This axle joins a rover's upright body to the top of its swinging boom. Two rope loops in the boom hold a pulley still, and the axle passes that hold on to the body. z starts at the boom's outer face.

- Boom bearings, 12 mm bore: z 2.1 to 7.1 and 17.9 to 22.9. The boom turns 115° about the axle.
- Pulley, 12 H7 bore: z 7.2 to 17.8.
- Body flange, 12 H7 bore: z 115 to 134.5, with an 18 mm boss from 115 to 123.
- A sensor rod at each end, its shoulder at z 0 and z 135, with a 6 mm spigot 9 mm long.

Torque from pulley to flange is 15 N m at peak, either way, with little twist. The ropes pull the pulley sideways with 720 N. A bump puts 35 N on a rod, up to 101 mm beyond the end. Dry rooms; five a year.

Every bore is 12 mm, so the axle is one plain diameter: bar sawn to 135 mm, faced and ground to 11.99, which slides through bearings and hubs.

Twist settles the material. Over the 106.5 mm between pulley and flange, 15 N m turns a steel axle by 15000 x 106.5 / (80000 x 2036) = 0.0098 rad, or 0.6°. Aluminium would give three times that. 42CrMo4 also stands up to the pins at the edges of their holes.

Two 4 mm cross holes, at z 12.5 and 119, take spring pins through the middle of pulley and boss. Each pin carries 15 / 0.012 = 1250 N a side. At the holes the torsion is about 62 MPa, and the rope pull adds some 40 MPa of bending.

Each end is reamed 6 mm, 9 deep, for a glued rod, which leaves a 3 mm wall. At the pulley end the drill's point just breaks into the pin hole, where little stress runs.

CAD program (build123d, mm):

```python
"""Shoulder axle."""

import math
from collections import namedtuple
from functools import cache
from build123d import *

MID_X = 16                         # middle of frame and body: the boom takes the room on their right
PITCH = {2: 0.4, 3: 0.5, 4: 0.7, 5: 0.8, 6: 1, 8: 1.25, 22: 1}
CLEARANCE = {2: 2.4, 3: 3.4, 4: 4.5, 5: 5.5}
SUNK_HEAD = 2.24                   # ISO 10642 head, times the thread
LEAD_IN = 0.3
SLIP = 0.01                        # comes off a shaft that is pushed into a bearing or a reamed hub
END_PLAY = 0.1
AXLE_PIN = 4
Race = namedtuple("Race", "bore outside width flange flange_t inner")
F6801 = Race(12, 21, 5, 23, 1.1, 14.8)
AXLE_D = F6801.bore - SLIP
X = Vector(1, 0, 0)
Z = Vector(0, 0, 1)
Bore = namedtuple("Bore", "kind d at along depth through")


def blind(kind, d, points, along, depth):
    return [Bore(kind, d, Vector(p), Vector(along), depth, False) for p in points]


def passing(kind, d, points, along, depth):
    return [Bore(kind, d, Vector(p), Vector(along), depth, True) for p in points]


def drill_size(hole):
    """The drill that goes in first."""
    if hole.kind == "tap":
        return round(hole.d - PITCH[hole.d], 1)
    if hole.kind in ("ream", "mouth"):
        return round(hole.d - (0.2 if hole.d < 9 else 0.3), 1)
    return hole.d if hole.kind == "plain" else CLEARANCE[hole.d]


def drill_depth(hole):
    """To the end of the drill's full diameter: a blind tap needs three pitches more, a reamer a millimetre."""
    return hole.depth + (0 if hole.through else {"tap": 3 * PITCH.get(hole.d, 0), "ream": 1}.get(hole.kind, 0))


def mouth_size(hole):
    return {"sunk": SUNK_HEAD * hole.d, "ream": hole.d + 2 * LEAD_IN, "mouth": hole.d + 2 * LEAD_IN}.get(hole.kind)


def revolved(points):
    """The half section of a round piece about z, from (radius, z)."""
    with BuildSketch(Plane.XZ) as half:
        Polygon(*points, align=None)
    return half.sketch


def cut_holes(holes):
    """Cuts a table of holes in the piece that is being built."""
    tools = []
    for hole in holes:
        r = (hole.d if hole.kind in ("tap", "ream", "mouth") else drill_size(hole)) / 2
        core, mouth, deep = drill_size(hole) / 2, (mouth_size(hole) or 2 * r) / 2, drill_depth(hole)
        points = [(0, 0), (mouth, 0), (r, mouth - r), (r, hole.depth)]
        points += [(0, deep)] if hole.through else [(core, hole.depth), (core, deep), (0, deep + core / math.tan(math.radians(59)))]
        section = Face(Wire.make_polygon([(a, 0, b) for a, b in dict.fromkeys(points)]))
        tools.append(Plane(hole.at, z_dir=hole.along) * Solid.revolve(section, 360, Axis.Z))
    add(tools, mode=Mode.SUBTRACT)


def stepped(steps, chamfer=LEAD_IN):
    """The outside of a turned piece as (radius, z), from its (diameter, length) steps; both ends are chamfered."""
    points, z = [], 0
    for d, length in steps:
        points += [(d / 2, z), (d / 2, z + length)]
        z += length
    first, last = points[0][0], points[-1][0]
    return [(first - chamfer, 0), (first, chamfer), *points[1:-1], (last, z - chamfer), (last - chamfer, z)]


def turned(outside):
    return revolved([(0, outside[0][1]), *outside, (0, outside[-1][1])])


FRAME_HALF, FRAME_T = 52, 6        # inner faces of the frame plates, from MID_X
AXLE_DISC_T = 6
AXLE_BOSS_L = 8
AXLE_FLANGE_PIN = AXLE_DISC_T + AXLE_BOSS_L / 2                          # from the plate


def axle_pin_holes(stations, d=AXLE_D):
    return passing("plain", AXLE_PIN, [(d / 2, 0, z) for z in stations], -X, d)


BOOM_T = 22
BOOM_GAP = 2
BOOM_X = MID_X - FRAME_HALF - FRAME_T - BOOM_GAP - BOOM_T                # its outer face
LID_T = 3
BOOM_BOSS_Z = 6
LID_Z = BOOM_T - LID_T
PULLEY_Z = BOOM_BOSS_Z + F6801.flange_t + END_PLAY                       # its face, between the two bearings
PULLEY_L = LID_Z - F6801.flange_t - END_PLAY - PULLEY_Z
BODY_HALF = 47
BODY_PLATE_T = 6
AXLE_PIN_Z = PULLEY_Z + PULLEY_L / 2
SHOULDER_AXLE_L = MID_X + BODY_HALF + BODY_PLATE_T - BOOM_X
SHOULDER_AXLE_OUTSIDE = stepped([(AXLE_D, SHOULDER_AXLE_L)], 0.5)
ROD_SOCKET_D, ROD_SOCKET_L = 6, 9  # the range finders' rods are glued into its ends
SHOULDER_AXLE_ENDS = blind("ream", ROD_SOCKET_D, [(0, 0, 0)], Z, ROD_SOCKET_L) + blind("ream", ROD_SOCKET_D, [(0, 0, SHOULDER_AXLE_L)], -Z, ROD_SOCKET_L)
SHOULDER_AXLE_HOLES = axle_pin_holes([AXLE_PIN_Z, SHOULDER_AXLE_L - BODY_PLATE_T - AXLE_FLANGE_PIN])


@cache
def make_shoulder_axle():
    with BuildPart() as axle:
        revolve(turned(SHOULDER_AXLE_OUTSIDE))
        cut_holes(SHOULDER_AXLE_ENDS + SHOULDER_AXLE_HOLES)
    return axle.part


result = make_shoulder_axle()
```
